Round the rotor of an orchard sprayer's fan stands this ring, which keeps 6.3 m³/s of air from slipping past the blade tips and then lets it turn outward. On the fan's axis, measured rearward from the wall that turns the air, the blades run at 340 mm radius about 247 mm back; the ring's front ends 129 mm back, on M8 bolts at radius 416 (44°, 136°, −22°, 202°), and carries the air deflectors' rear bracket on two more, 35 mm either side of centre and 415 mm up; bolts and bracket can shift 3.5 mm for centring. Its rear, 334 mm back, takes a wire guard on six M6 screws at radius 376 (0°, 60°, 120°, 180°, 210°, 330°), and plastic bodywork is welded on below, from 290 mm under the axis; guard and bodywork weigh about 10 kg, jolts reach 3 g, crop chemicals wet it, and 150 are needed yearly.

The load is light: with the ring's own weight, about 500 N over the four bolts that hold it to the wall, 125 N each. Shape and chemicals matter more, so I take HDPE and mould it rotationally. That gives a closed hollow ring in one piece, with a mould that 150 a year can pay for, and the bodywork welds to it.

The bore is 347 mm in radius at the blades, 7 mm outside the tips. Cooling by 30 K draws it in by 1.6 mm, and 1% of moulding scatter can take another 3.5 mm, so the blades stay free once the ring is centred. The front inner edge is rounded to 50 mm, because the air turns outward there. Behind that round a straight bore would run for 143 mm without draft, and HDPE shrinks tight onto the mould's core. To leave the mould it needs about 1°, so it opens by that much both ways from the plane of the blades, where the core parts; that adds up to 1.3 mm to its radius where the end rounds begin.

Walls are 5 mm. The hollow section is 96 mm wide in front, tapering to 46 mm behind, and that depth gives the stiffness. Threads would strip in such a wall, so 18 and 14 mm holes take spin-welded bosses with brass nuts. Feet 680 mm across reach down to the bodywork.

The model, in CadQuery:

```python
"""Shroud. z runs rearward on the fan's axis from 21 mm ahead of the wall that turns the air, so 150 here is 129 from that wall; y is up."""

import math
import cadquery as cq

FAN_R = 340
BORE_R = FAN_R + 7
ROTOR_Z, BORE_DRAFT = 268, 1  # the bore opens by this angle both ways from the plane of the blades, where the mould's core parts
BACK_FOOT = -450
SHROUD_FRONT, SHROUD_SEAM, SHROUD_REAR = 150, 240, 355
SHROUD_R = (445, 430, 395)  # at those three places
SEAM_STEP, SHROUD_FOOT_X = 3, 340
SHROUD_T = 5
INSERTS = {6: (14, 24, 13), 8: (18, 32, 19)}
FENDER_H = 160
STAY_R = 416
STAY_ANGLES = (44, 136, -22, 202)
TAB_R = 376
TAB_ANGLES = (0, 60, 120, 180, 210, 330)
BRACKET_SCREWS = [(-35, 415), (35, 415)]


def polar(r, degrees):
    return r * math.cos(math.radians(degrees)), r * math.sin(math.radians(degrees))


def outline(points):
    """A closed wire through the points (radius, z, rounding) in the XZ plane; the third number rounds that corner."""
    wire = cq.Wire.makePolygon([cq.Vector(r, 0, z) for r, z, _ in points], close=True)
    for r, z, rounding in points:
        if rounding:
            corner = min(wire.Vertices(), key=lambda v: math.dist((v.X, v.Z), (r, z)))
            wire = wire.fillet2D(rounding, [corner])
    return wire


SHROUD_NUTS = [*(polar(STAY_R, a) for a in STAY_ANGLES), *BRACKET_SCREWS]
GUARD_SCREWS = [polar(TAB_R, a) for a in TAB_ANGLES]


def hollow(body, wall):
    """A rotational moulding: its outside, less the room inside."""
    return body(0).cut(body(wall))


def shroud_body(wall):
    front, rear = (BORE_R + abs(z - ROTOR_Z) * math.tan(math.radians(BORE_DRAFT)) for z in (SHROUD_FRONT, SHROUD_REAR))
    profile = outline([
        (front, SHROUD_FRONT, 50),
        (SHROUD_R[0], SHROUD_FRONT, 8),
        (SHROUD_R[1], SHROUD_SEAM, 0),
        (SHROUD_R[1] - SEAM_STEP, SHROUD_SEAM + SEAM_STEP, 0),
        (SHROUD_R[2], SHROUD_REAR, 7),
        (rear, SHROUD_REAR, 12),
        (BORE_R, ROTOR_Z, 0),
    ])
    section = cq.Workplane("XZ").add(profile).toPending()
    if wall:
        section = section.offset2D(-wall, "arc")
    ring = section.revolve(360, (0, 0, 0), (0, 1, 0))

    # the ring's feet on the fender
    bottom, z0 = BACK_FOOT + FENDER_H + wall, SHROUD_FRONT + 15
    feet = (
        cq.Workplane("XY", origin=(0, bottom, z0))
        .box(2 * (SHROUD_FOOT_X - wall), -150 - bottom, SHROUD_REAR - wall - z0, centered=(True, False, False))
        .edges("|Z").fillet(15 - wall)
        .faces(">Z").edges().fillet(7 - wall)
        .cut(cq.Workplane("XY").circle(SHROUD_R[2] - 10).extrude(500, both=True))
    )
    return feet.union(ring)


nut_holes = (
    cq.Workplane("XY", origin=(0, 0, SHROUD_FRONT))
    .pushPoints(SHROUD_NUTS)
    .circle(INSERTS[8][0] / 2)
    .extrude(SHROUD_T + 2)
)
guard_holes = (
    cq.Workplane("XY", origin=(0, 0, SHROUD_REAR))
    .pushPoints(GUARD_SCREWS)
    .circle(INSERTS[6][0] / 2)
    .extrude(-(SHROUD_T + 2))
)

result = hollow(shroud_body, SHROUD_T).cut(nut_holes).cut(guard_holes)
```
